- Closes the dry core of a pool robot from below and carries its battery and circuit board.
- Datum: centre of the joint face, z up.
- Housing above: flange 90 x 176 mm, corners 18; wall outline 66 x 153.4, corners 10, 3 mm thick. Silicone cord of 2.5 mm runs along that outline.
- 2.9 mm screws from below at (±40; 0, ±38, ±72) and (±26.5, ±83.5). Four others at (±41, ±20) hold the housing and must stay in when the lid comes off.
- Inside: steel bar 56 x 70 x 8, 2 mm of foam, pack 57 x 70 x 39, top at z = 1. Strap holes at (0, ±47), underside z = 3. Board holes 42 x 116 apart, underside z = 11.
- M4 water probes with 4 x 1 O-rings at (-11, ±60).
- Room below: a cup 68 x 82 mm, narrowing 1 degree a side, floor at z = -52.5.
- 2 m of water, 0.02 MPa.
- 50,000 a year.

The pack lies almost wholly below the joint, so the lid becomes a flange with a box hanging from it. The box is 66 x 80 mm outside, 51 mm deep, with 3 mm walls and 1 degree of draft. It clears the cup by 1 mm at the side and 1.5 mm below.

I mould it in PC-ABS, which is stiff and stays flat enough for a gasket. Water at 0.02 MPa on the 58 mm wide floor gives at most 0.75 x 0.02 x 58²/3² = 6 MPa.

The flange is 4 mm thick. Its groove is 3.3 mm wide and 1.9 deep, so the cord is squeezed by 0.6 mm, or 24 %. A low spigot at each end centres the lid inside the housing. Notches in the long edges clear the housing's four screws.

Posts carry board and strap at their heights. The probe holes have a 0.75 mm recess from below, which squeezes each O-ring by a quarter.

The model, in CadQuery:

```python
"""Core lid. The joint face lies at z = 78 here, so heights are 78 mm more than in the brief."""

import cadquery as cq
from math import radians, tan

DRAFT, WALL = 1, 3
SIDES = (1, -1)
PILOT_D, CLEAR_D, BOSS_D = 2.4, 3.3, 6.4  # for 2.9 mm thread-forming screws
CORE_W = 66
CORE_L = 153.4
CORE_R = 10
SPLIT_Z = 78
FLANGE_W, FLANGE_L, FLANGE_R, FLANGE_T = 90, 176, 18, 4
FLANGE_SCREWS = [(x, y) for x in (40, -40) for y in (-72, -38, 0, 38, 72)] + [(x, y) for x in (26.5, -26.5) for y in (83.5, -83.5)]
PILLARS = [(x, y) for x in (41, -41) for y in (20, -20)]
GASKET_GROOVE = (3.3, 1.9)
BOX_L = 80
BOX_R = 7
BOX_Z = 27
STRAP_Y = 47
STRAP_Z = 81
BOARD_Z = 89
BOARD_HOLES = (42, 116)
PROBE_X = -11
PROBE_Y = 60
PROBE_SEAT = 0.75


def slope(angle):
    return tan(radians(angle))


def peg(d, z0, z1, draft=DRAFT):
    """A round boss or hole, d across at z0, that narrows toward z1 (or widens, with a negative draft)."""
    height = abs(z1 - z0)
    far = d - 2 * height * slope(draft)
    start, way = cq.Vector(0, 0, z0), cq.Vector(0, 0, z1 - z0)
    if draft:
        return cq.Workplane(obj=cq.Solid.makeCone(d / 2, far / 2, height, start, way))
    return cq.Workplane(obj=cq.Solid.makeCylinder(d / 2, height, start, way))


def slab(width, length, radius, z0, z1, draft=DRAFT):
    """A block with round corners that has its size at z0 and narrows toward z1 (or widens, with a negative draft)."""
    if draft < 0:
        grow = abs(z1 - z0) * slope(-draft)
        return slab(width + 2 * grow, length + 2 * grow, radius + grow, z1, z0, -draft)
    outline = cq.Sketch().rect(width, length).vertices().fillet(radius)
    base = cq.Plane(origin=(0, 0, z0), xDir=(1, 0, 0), normal=(0, 0, z1 - z0))
    return cq.Workplane(base).placeSketch(outline).extrude(abs(z1 - z0), taper=draft)


def turned(profile):
    """A body of revolution about z from (radius, height) corners."""
    return cq.Workplane("XZ").polyline(profile).close().revolve(360, (0, 0, 0), (0, 1, 0))


def pilot(z0, z1, draft=0.6):
    """A cored hole for a thread-forming screw, with its lead-in at z0."""
    way = 1 if z1 > z0 else -1
    return turned([(0, z0), (PILOT_D / 2 + 0.4, z0), (PILOT_D / 2, z0 + 0.4 * way), (PILOT_D / 2 - abs(z1 - z0) * slope(draft), z1), (0, z1)])


def gasket_band(width, z0, z1):
    outer = slab(CORE_W + width, CORE_L + width, CORE_R + width / 2, z0, z1, 0)
    return outer.cut(slab(CORE_W - width, CORE_L - width, CORE_R - width / 2, z0, z1, 0))


def at(points, body):
    """Copies of a body at (x, y) points."""
    return cq.Workplane("XY").pushPoints(points).eachpoint(lambda loc: body.val().moved(loc))


under = SPLIT_Z - FLANGE_T
spigot = (
    slab(CORE_W - 2 * WALL - 0.5, CORE_L - 2 * WALL - 0.5, CORE_R - WALL, SPLIT_Z, SPLIT_Z + 2.5, 6)
    .cut(slab(CORE_W - 10.5, CORE_L - 10.5, CORE_R - 5, SPLIT_Z, SPLIT_Z + 2.5, -DRAFT))
    .cut(cq.Workplane("XY", origin=(0, 0, SPLIT_Z - 1)).box(80, BOX_L, 4, centered=(True, True, False)))
)
lid = (
    slab(FLANGE_W, FLANGE_L, FLANGE_R, SPLIT_Z, under)
    .union(slab(CORE_W, BOX_L, BOX_R, under, BOX_Z))
    .union(spigot)
    .cut(slab(CORE_W - 2 * WALL, BOX_L - 2 * WALL, BOX_R - WALL, SPLIT_Z, BOX_Z + WALL))
    .cut(gasket_band(GASKET_GROOVE[0], SPLIT_Z - GASKET_GROOVE[1], SPLIT_Z))
    .cut(at(FLANGE_SCREWS, peg(CLEAR_D, under, SPLIT_Z, 0)))
)

# notches round the screws that hold the housing, so that the lid comes off in place
lid = lid.cut(at([(x * 1.1, y) for x, y in PILLARS], slab(15.2, 7, 3.4, SPLIT_Z, under, -DRAFT)))

board_posts = [(sx * BOARD_HOLES[0] / 2, sy * BOARD_HOLES[1] / 2) for sx in SIDES for sy in SIDES]
lid = lid.union(at(board_posts, peg(BOSS_D, SPLIT_Z, BOARD_Z))).cut(at(board_posts, pilot(BOARD_Z, SPLIT_Z + 0.5)))

strap_posts = [(0, s * STRAP_Y) for s in SIDES]
lid = (
    lid.union(at(strap_posts, peg(BOSS_D, SPLIT_Z, STRAP_Z)))
    .union(at(strap_posts, peg(BOSS_D - 0.4, under, STRAP_Z - 10.5)))
    .cut(at(strap_posts, pilot(STRAP_Z, STRAP_Z - 8.7)))
)

probes = [(PROBE_X, s * PROBE_Y) for s in SIDES]  # at opposite ends, where no film of water or wet hand bridges them
lid = lid.cut(at(probes, peg(4.2, under, SPLIT_Z, 0))).cut(at(probes, peg(6.3, under, under + PROBE_SEAT, 0)))

result = lid
```
